The canopy keeps rain, downwash and sun off the electronics on top of a spraying drone's body; 3,000 are needed a year. With the body's flat rim as z = 0, its centre as origin and x toward the nose, the rim's outer corners in one quadrant are (166, 42), (157.5, 55.2), (126.5, 108.9), (62, 134) and (31, 164) mm, mirrored into the other three, and a foam strip on the rim is to be squeezed to 2 mm. Six posts, 8 mm across with M3 threads, rise to z = 7 at radius 155, at 30° and every 60° from there; opposite posts may stand 1 mm nearer or farther apart than drawn, and the electronics reach z = 18 in the middle and z = 10 near the nose.

Sunlight and spray point to ASA, injection moulded with a straight pull. The skin is about 2.2 mm, less on the steep step beside the spine, and the skirt leans 3° for release.

The posts set the height. The undersides of the six screw bosses lie 5 mm above the canopy's edge, so on posts 7 mm high the edge stops 2 mm above the rim and the foam can't be crushed.

Canopy and body shrink differently. Each screw therefore passes through a radial slot, 4.4 × 3.4 mm, which gives an M3 screw 0.7 mm each way. An opposite pair takes up 1.4 mm, against the 1 mm expected. The heads sit in wells 8.2 mm wide.

The crown rises 46 mm above the edge, which leaves more than 20 mm over the electronics in the middle for their leads. A small flat at the tail, 18 mm wide and 3 mm high, lets the gate sit above the sealing edge, so no gate mark touches the foam. The cheeks beside the nose are faceted.

CAD program (FreeCAD, mm):

```python
"""Canopy. Its edge is z = 0 here, 2 above the body's rim; only RIM_Z, POST_Z and CANOPY_Z count from a plane 30 below the rim."""

import math
import FreeCAD as App
import Part
from FreeCAD import Vector

ARMS = [30 + 60 * k for k in range(6)]
M3_CLEAR = 3.4
FACE_R, FACE_HALF = 164, 31
NOSE_X, NOSE_HALF = 166, 42
NOTCH = (62, 134)
RIM_Z = 30
POST_R = 155
POST_Z = 37
GASKET_GAP = 2
CANOPY_T, CANOPY_WELL_D = 2, 8.2
CANOPY_BOSS_D, CANOPY_COVE = 10.9, 0.8
CANOPY_SLOT_L = 4.4  # radial: each screw has 0.7 each way for the unequal shrinkage of canopy and body
GATE_FLAT_W, GATE_FLAT_H = 18, 3  # on the canopy's tail
CANOPY = [(-180, 14, 42, 62), (-135, 24, 45, 72), (-90, 37, 47, 84), (-45, 44, 49, 104), (0, 46, 51, 116), (45, 43, 52, 116), (90, 34, 53, 112), (135, 21, 55, 106), (180, 12, 57, 100)]
CHEEK = [(-2, 56), (32, 104), (98, 98), (112, 56)]


def sin(a):
    return math.sin(math.radians(a))


def cos(a):
    return math.cos(math.radians(a))


def tan(a):
    return math.tan(math.radians(a))


def turned(point, angle):
    return (point[0] * cos(angle) - point[1] * sin(angle), point[0] * sin(angle) + point[1] * cos(angle))


def ring_of(radius, count, start=0):
    return [turned((radius, 0), start + 360 * k / count) for k in range(count)]


def anticlockwise(points):
    area = sum(a[0] * b[1] - b[0] * a[1] for a, b in zip(points, points[1:] + points[:1]))
    return points if area > 0 else points[::-1]


def inset(points, by):
    """A polygon with every side moved inward."""
    points, moved = anticlockwise(points), []
    for a, b, c in zip(points[-1:] + points[:-1], points, points[1:] + points[:1]):
        n, m = (Vector(p[1] - q[1], q[0] - p[0], 0).normalize() for p, q in ((a, b), (b, c)))
        step = (n + m) * (by / (1 + n.dot(m)))
        moved.append((b[0] + step.x, b[1] + step.y))
    return moved


def all_round(quarter):
    half = quarter + [(-x, y) for x, y in quarter[::-1]]
    return half + [(-x, -y) for x, y in half]


RIM_QUARTER = [(NOSE_X, NOSE_HALF), turned((FACE_R, -FACE_HALF), 30), turned((FACE_R, FACE_HALF), 30), NOTCH, (FACE_HALF, FACE_R)]
RIM = all_round(RIM_QUARTER)


def polygon(points):
    return Part.makePolygon(points + points[:1])


def tiers(*levels):
    """A solid with flat faces through (outline, height) levels."""
    rings = [[Vector(x, y, z) for x, y in anticlockwise(points)] for points, z in levels]
    sides = [[a[k - 1], a[k], b[k], b[k - 1]] for a, b in zip(rings, rings[1:]) for k in range(len(a))]
    return Part.Solid(Part.Shell([Part.Face(polygon(corners)) for corners in (rings[0], *sides, rings[-1])]))


def drafted(points, z0, z1, angle):
    """The outline at z0, drawn to z1 and narrowing by the angle; a negative angle widens."""
    return tiers((points, z0), (inset(points, abs(z1 - z0) * tan(angle)), z1))


def pin(d, z0, z1, angle=0, at=(0, 0)):
    """A boss or core pin of diameter d at z0, narrowing toward z1."""
    return Part.makeCone(d / 2, d / 2 - abs(z1 - z0) * tan(angle), z1 - z0, Vector(at[0], at[1], z0))


def canopy_form(less):
    """A broad spine, shoulders that fall to a low brim, and a faceted cheek on each side of the nose."""
    sections = []
    for x, spine, spine_half, foot in CANOPY:
        step, brim = spine * 0.16, min(13, spine * 0.6 + 2)
        half = [(180, -5), (180, brim - 3), (foot, brim), ((foot + spine_half) / 2 + 6, (brim + spine - step - 3) / 2), (spine_half + 8, spine - step - 2), (spine_half, spine - 2)]
        sections.append(polygon([Vector(x, y, z - less) for y, z in [*half, (0, spine), *[(-y, z) for y, z in half[::-1]]]]))
    form = Part.makeLoft(sections, True, False, False, 8)
    for side in (1, -1):
        x_dir, z_dir = Vector(1, 0, -0.127).normalize(), Vector(0.127, side * 0.284, 1).normalize()
        slope = App.Placement(Vector(0, 0, 55.5 - less), App.Rotation(x_dir, z_dir.cross(x_dir), z_dir, "ZXY"))
        corners = [slope.inverse().multVec(Vector(x, side * y, 55.5 - less - 0.127 * x - 0.284 * y)) for x, y in CHEEK]
        cheek = drafted(inset([(c.x, c.y) for c in corners], less / 2), 0, -12, -45)
        if less:
            cheek = cheek.makeFillet(CANOPY_T, [e for e in cheek.Edges if e.CenterOfMass.z > -11.99])  # rounded inside
        cheek.Placement = slope
        form = form.fuse(cheek)
    return form.common(drafted(inset(RIM, less), -less, 60, 3))


CANOPY_Z = RIM_Z + GASKET_GAP
CANOPY_SEAT = POST_Z + CANOPY_T - CANOPY_Z


def canopy_slots():
    r = M3_CLEAR / 2
    x0, x1 = POST_R - CANOPY_SLOT_L / 2 + r, POST_R + CANOPY_SLOT_L / 2 - r
    outline = Part.Wire([
        Part.LineSegment(Vector(x0, -r, 0), Vector(x1, -r, 0)).toShape(),
        Part.Arc(Vector(x1, -r, 0), Vector(x1 + r, 0, 0), Vector(x1, r, 0)).toShape(),
        Part.LineSegment(Vector(x1, r, 0), Vector(x0, r, 0)).toShape(),
        Part.Arc(Vector(x0, r, 0), Vector(x0 - r, 0, 0), Vector(x0, -r, 0)).toShape(),
    ])
    slot = Part.Face(outline).extrude(Vector(0, 0, CANOPY_SEAT))
    return [slot.rotated(Vector(0, 0, 0), Vector(0, 0, 1), angle) for angle in ARMS]


def make_canopy():
    posts, skin = ring_of(POST_R, 6, ARMS[0]), CANOPY_T * 1.1
    room = canopy_form(skin)
    skirt = [f for f in room.Faces if f.BoundBox.ZMin < -skin + 0.1 and f.BoundBox.ZMax > 0]
    room = room.makeFillet(CANOPY_COVE, [e for f in skirt for e in f.Edges if e.BoundBox.ZMin > 0])  # where the roof meets the skirt
    room = room.cut([pin(CANOPY_BOSS_D, CANOPY_SEAT - CANOPY_T, 30, -3, at) for at in posts])

    canopy = canopy_form(0)
    gate_flat = Part.makeBox(1, GATE_FLAT_W, GATE_FLAT_H, Vector(-NOSE_X, -GATE_FLAT_W / 2, 0))
    canopy = canopy.fuse(gate_flat).removeSplitter()  # flat for the gate, which lies above the gasket
    canopy = canopy.cut(room)
    canopy = canopy.cut([pin(CANOPY_WELL_D, CANOPY_SEAT, 30, -3, at) for at in posts])
    return canopy.cut(canopy_slots())


result = make_canopy()
Part.show(result)
```
